Each fork of a driverless pallet truck ends in a tapered tip that finds its way between a pallet's blocks. This part closes the tip's sides and front, and carries the sensor that looks ahead.

- The fork's top face is the height datum, 98 mm above the floor. The fork is a steel channel 184 mm wide and 68 mm deep, with 5 mm walls.
- A 5 mm top plate runs on 155 mm from the channel's end, narrowing to 105 mm, with front corners of 18 mm radius. The rim follows its edge.
- The sensor has an M18 x 1 barrel, whose first 2 mm are plain. It points straight ahead on the centre line, 20 mm below the datum, with its face flush with the tip's front, and has a lock nut inside.
- The very front must stay at least 50 mm off the floor.
- It may hit a pallet block at 0.3 m/s with 250 kg behind it: 11 J.
- 600 needed yearly.

One strip of 5 mm S235, laser-cut and bent twice by about 76°, makes both flanks and the nose. Three separate pieces would put welds at the two corners that hit the blocks first. The bends have a 13 mm inside radius, which gives the 18 mm outside that the top plate asks for.

The strip is 61 mm high at the channel and 31 mm at the nose. Its lower edge slopes up between them, so the front stands 62 mm off the floor. At the nose the sensor's hole leaves 6 mm of steel above and 7 mm below. It is tapped M18 x 1 through the sheet. With the sensor flush, the barrel's plain first 2 mm leave three turns of thread engaged, and the nut locks the barrel from inside.

The ends stop short of the channel to leave a gap for the weld. They are square to the slanting flanks, so the gap is 1.4 mm at the outer face and 0.2 mm at the inner. After cutting and bending the part is tumbled to take off sharp edges.

The part in CadQuery (millimetres):

```python
"""Tip rim. z runs up from the floor, so the datum, the fork's top face, is at z = 98. x = 0 is the fork's heel, and the tip points to -x, the truck's BACK."""

import math
import cadquery as cq

SHEET = 5
FORK_L = 1200
FORK_W = 184
FORK_TOP = 98
FORK_LOW = 30
FORK_UNDER = FORK_TOP - SHEET
TIP_L, TIP_W, TIP_R, TIP_LOW = 155, 105, 18, 62
TIP_X = TIP_L - FORK_L
TIP_SENSOR_Z = 78

short = 1.4 / TIP_L  # its square ends stop short of the channel, for the weld
flare = math.atan2((FORK_W - TIP_W) / 2, TIP_L)
end_x = TIP_X - short * TIP_L
end_y = FORK_W / 2 - short * (FORK_W - TIP_W) / 2

# one half of the bent strip's section, from the outer face to the inner face
half = [
    (-FORK_L, TIP_W / 2),
    (end_x, end_y),
    (end_x + SHEET * math.sin(flare), end_y - SHEET * math.cos(flare)),
    (SHEET - FORK_L, TIP_W / 2 - SHEET * math.cos(flare) / (1 + math.sin(flare))),
]

rim = (
    cq.Workplane("XY", origin=(0, 0, FORK_LOW + 2))
    .polyline(half + [(x, -y) for x, y in reversed(half)])
    .close()
    .extrude(FORK_UNDER - FORK_LOW - 2)
)
rim = rim.faces("+X").edges("|Z").fillet(TIP_R - SHEET)  # inside the bends
rim = rim.faces("<X").edges("|Z").fillet(TIP_R)  # outside the bends

below = (
    cq.Workplane("XZ")
    .polyline([(TIP_X, FORK_LOW), (TIP_R - FORK_L, TIP_LOW), (-FORK_L, TIP_LOW), (-FORK_L, FORK_LOW)])
    .close()
    .extrude(FORK_W, both=True)
)
sensor_hole = cq.Workplane("YZ", origin=(-FORK_L, 0, TIP_SENSOR_Z)).circle(18 / 2).extrude(SHEET)  # M18 x 1

result = rim.cut(below).cut(sensor_hole)
```
